In a belt drive, two 6000 ball bearings (10 × 26 × 8 mm) sit on a 10.01 mm shaft and are pressed on by their inner rings, and this part keeps those inner rings apart. A separate ring, 12 mm long with a 21 mm bore, does the same between the outer rings, and the balls must not be squeezed sideways between the two; the inner rings are 15.1 mm across outside, with 0.3 mm chamfers at their bores. The shaft turns at up to 150 rpm in a clean housing, and 900 pieces are needed a year.

Length is what matters here. If this ring were shorter than the one between the outer rings, pressing the bearings home would load the balls sideways. If it were longer, the plate that holds the bearings in their housing would do so, by pushing the outer rings together. It is therefore 12 mm long and faced to match its partner.

The bore is 10.2 mm, so it slides over the bearing seat without touching. Outside it measures 13 mm, which keeps it within the 15.1 mm inner ring and 4 mm clear of the still-standing outer spacer. Beyond the bearing's chamfer that leaves a land 1.2 mm wide to push on.

A plain ring of this size comes straight from the lathe: turned, drilled and parted off from 303 bar, which needs no coating that would alter its length.

The part in OpenSCAD (millimetres):

```openscad
// Shaft spacer.

$fn = 96;

HOUSING_Z = [-50, -20];
SHAFT_D = 10;
BEARING_W = 8;
BEARING_LIP = 2;
BEARING_GAP = HOUSING_Z[1] - HOUSING_Z[0] - BEARING_LIP - 2 * BEARING_W;
eps = 0.01;

inner = SHAFT_D + 0.2;
outer = SHAFT_D + 3;
height = BEARING_GAP;

module rod(d, z0, z1) {
    translate([0, 0, z0])
        cylinder(d = d, h = z1 - z0);
}

difference() {
    rod(outer, 0, height);
    rod(inner, -eps, height + eps);
}
```
